Halfway up a tall cabinet door, a tongue on the latch swings sideways behind a fixed catch and holds the door on its foam seal, which pushes it forward with an estimated 200 N. The catch mounts on the flat face of a side rail, by 5.5 mm tapping screws in two holes 25 mm apart, one above the other; from the point midway between them, the latched tongue's front face lies 39.5 mm forward, the tongue covers 5.5 to 19.5 mm from the rail's face, and its lower end hangs 5 mm above that point. A lock rod passes 27.5 mm from the rail's face, and heads of other screws begin 47 mm forward; 300 catches are needed a year.

The nearest holes lie well behind the tongue, so this catch is an angle with a long foot. The foot runs 42.5 mm forward from the screws, which puts the back of its 3 mm leg at 39.5 mm, where the tongue's face arrives. It stops 4.5 mm before the other screw heads.

The leg stands 22 mm off the rail. That covers the whole tongue with 2.5 mm to spare and leaves 5.5 mm to the lock rod.

A width of 40 mm, centred on the screws, reaches 20 mm up, so 15 mm of the tongue's end lie behind the leg. The screws sit in close holes of 5.7 mm, which leave the catch little room to shift.

I laser cut it from 3 mm galvanised DX51D and fold it once. If the load spreads over 25 mm of the leg, the bend sees at most 200 × 18 / (25 × 3² / 6) = 96 MPa.

The model, in build123d:

```python
"""Cam keeper. An angle on the first holes of a side rail, with y = 0 at its screws. As mounted, x points up, y forward and z away from the rail. The tongue of the latch cam rides behind its leg."""

from build123d import *

CUT = Mode.SUBTRACT
GRID = 25
CAM_KEEPER = (40, 22, 42.5)
KEEPER_SHEET = 3


def span(size, middle=0):
    return middle - size / 2, middle + size / 2


def rounds(diameter, z, places=((0, 0),), mode=Mode.ADD, plane=Plane.XY):
    """Cylinders square to a plane, between two heights."""
    with Locations(*[plane.location * Pos(x, y, sum(z) / 2) for x, y in places]):
        Cylinder(diameter / 2, abs(z[1] - z[0]), mode=mode)


def holes(diameter, z, places=((0, 0),), plane=Plane.XY):
    rounds(diameter, z, places, CUT, plane)


def folded(line, thickness, z, radius=None, plane=Plane.XY):
    """Sheet folded along a middle line, with bends of that inside radius, between two heights."""
    radius = radius or thickness
    points = [Vector(*p) for p in line]
    ways = [(b - a).normalized() for a, b in zip(points, points[1:])]
    normals = [Vector(-w.Y, w.X) for w in ways]
    mitres = [normals[0], *[(a + b) / (1 + a.dot(b)) for a, b in zip(normals, normals[1:])], normals[-1]]
    left, right = ([p + m * (side * thickness / 2) for p, m in zip(points, mitres)] for side in (1, -1))
    with BuildSketch(plane.offset(z[0])) as section:
        Polygon(*right, *left[::-1], align=None)
        for k in range(1, len(points) - 1):
            inner, outer = (left[k], right[k]) if ways[k - 1].cross(ways[k]).Z > 0 else (right[k], left[k])
            fillet(section.vertices().sort_by_distance(inner)[0], radius)
            fillet(section.vertices().sort_by_distance(outer)[0], radius + thickness)
    extrude(section.sketch, z[1] - z[0], dir=plane.z_dir)


(length, height, reach), middle = CAM_KEEPER, KEEPER_SHEET / 2
with BuildPart() as keeper:
    folded([(-9, middle), (reach - middle, middle), (reach - middle, height)], KEEPER_SHEET, span(length), plane=Plane.YZ)
    holes(5.7, (0, KEEPER_SHEET), [(x, 0) for x in span(GRID)])

result = keeper.part
```
